We need the strap that stops a haptic glove from creeping toward the fingers. All distances run up the forearm from the wrist crease. The strap goes once round a soft cuff, 73 mm wide and 52.5 high, with 25 mm corners except for one of 18 on the palm side by the thumb. At that corner sits a buckle with an eye 11 mm long and 7 wide, its middle 11 mm behind the crease, which is sewn to the strap's fixed end. Over half of the cuff already carries hook tape, 1 mm thick. The wrist folds about a line 13 mm behind the crease. On the back of the wrist a rigid saddle starts 31 mm behind the crease, with 3 mm of height under its nose. The wearer pulls the strap hand-tight with the other hand. Make 20 a year.

The buckle wants the strap close to the crease, but a strap that close all round would sit on the wrist's fold. So it runs aslant by 11°, with its middle 20.5 mm behind the crease on average. At the buckle that becomes about 13 mm, and the 16 mm width covers the whole eye. On the far side it lies nearly 28 mm back, clear of the fold.

I use loop webbing. The free end grips the hook tape wherever it is pressed down, so the strap needs no holes and is set by feel. It is 1.5 mm thick, which passes under the saddle's nose with room to spare.

It is cut flat. A slanting band round an oval doesn't unroll into a straight strip, so the outline is a shallow wave, about 15 mm from crest to trough. The length is about 201 mm, and the free end stops about 21 mm short of the fixed end, just past the buckle, with bare hook tape between them. That gap is what the wearer can pull in. At about 222 mm the two ends would meet, with nothing to take up: pulled any tighter, the free end would ride up on the fixed end and the buckle, where there is no hook tape to hold it, and its loose tip could catch and peel the strap open. At the shorter length, over 90 mm of the strap still lies on the tape.

The model, in FreeCAD:

```python
"""Wrist strap, in its worn shape. X starts at the wrist crease and runs toward the fingers, so places up the forearm are negative; Z points to the palm side."""

import math
import FreeCAD as App
import Part
from FreeCAD import Vector

HAND_ROLL = -50
CLOTH = 1.0  # hook tape, under the strap
SEAM = 0.4  # gap in a butted seam
CUFF_R = 25
STRAP_SECTION, STRAP_CORNER = (-36, 37, -28, 24.5), 18
STRAP_X = -20.5
STRAP_WIDE = 16
STRAP_TILT = 11
WEBBING = 1.5
EYE_W = 7
TAKE_UP = 20  # the free end stops short by this much more than a seam, so that the strap can be pulled tight

BUCKLE_AT = STRAP_CORNER * math.radians(45) - 1.5  # along the last bend
STRAP_END = BUCKLE_AT + EYE_W / 2 + 1
END_ANGLE = math.degrees(STRAP_END / STRAP_CORNER)
REST_OF_BEND = STRAP_CORNER * math.radians(90) - STRAP_END
START_Y = STRAP_SECTION[0] + STRAP_CORNER - REST_OF_BEND + SEAM + TAKE_UP


def track_edges(out, x):
    """The straights and arcs of the strap's track, at a distance outside the section."""
    y0, y1, z0, z1 = STRAP_SECTION
    # centre y, centre z, radius, first angle, last angle
    bends = [
        (y1 - CUFF_R, z1 - CUFF_R, CUFF_R, 90, 0),
        (y1 - CUFF_R, z0 + CUFF_R, CUFF_R, 0, -90),
        (y0 + CUFF_R, z0 + CUFF_R, CUFF_R, -90, -180),
        (y0 + STRAP_CORNER, z1 - STRAP_CORNER, STRAP_CORNER, -180, -180 - END_ANGLE),
    ]
    edges = []
    here = Vector(x, START_Y, z1 + out)
    for cy, cz, r, a0, a1 in bends:
        first, middle, last = [
            Vector(x, cy + (r + out) * math.cos(math.radians(a)), cz + (r + out) * math.sin(math.radians(a)))
            for a in (a0, (a0 + a1) / 2, a1)
        ]
        edges.append(Part.LineSegment(here, first).toShape())
        edges.append(Part.Arc(first, middle, last).toShape())
        here = last
    return edges, Vector(x, START_Y, z1 + out), here


def strip(width):
    x = STRAP_X - width / 2
    under, under_start, under_end = track_edges(CLOTH, x)
    over, over_start, over_end = track_edges(CLOTH + WEBBING, x)
    ends = [
        Part.LineSegment(under_start, over_start).toShape(),
        Part.LineSegment(under_end, over_end).toShape(),
    ]
    outline = Part.Wire(Part.sortEdges(under + over + ends)[0])
    return Part.Face(outline).extrude(Vector(width, 0, 0))


def strap_frame():
    """The strap lies aslant, nearer the hand on the thumb's side."""
    turn = App.Rotation(Vector(1, 0, 0), -HAND_ROLL) * App.Rotation(Vector(0, 1, 0), STRAP_TILT)
    return App.Placement(Vector(STRAP_X, 0, 0), turn)


band = Part.makeBox(STRAP_WIDE, 200, 200, Vector(-STRAP_WIDE / 2, -100, -100))
strap = strip(80).common(band.transformed(strap_frame().toMatrix()))

result = strap
Part.show(result)
```
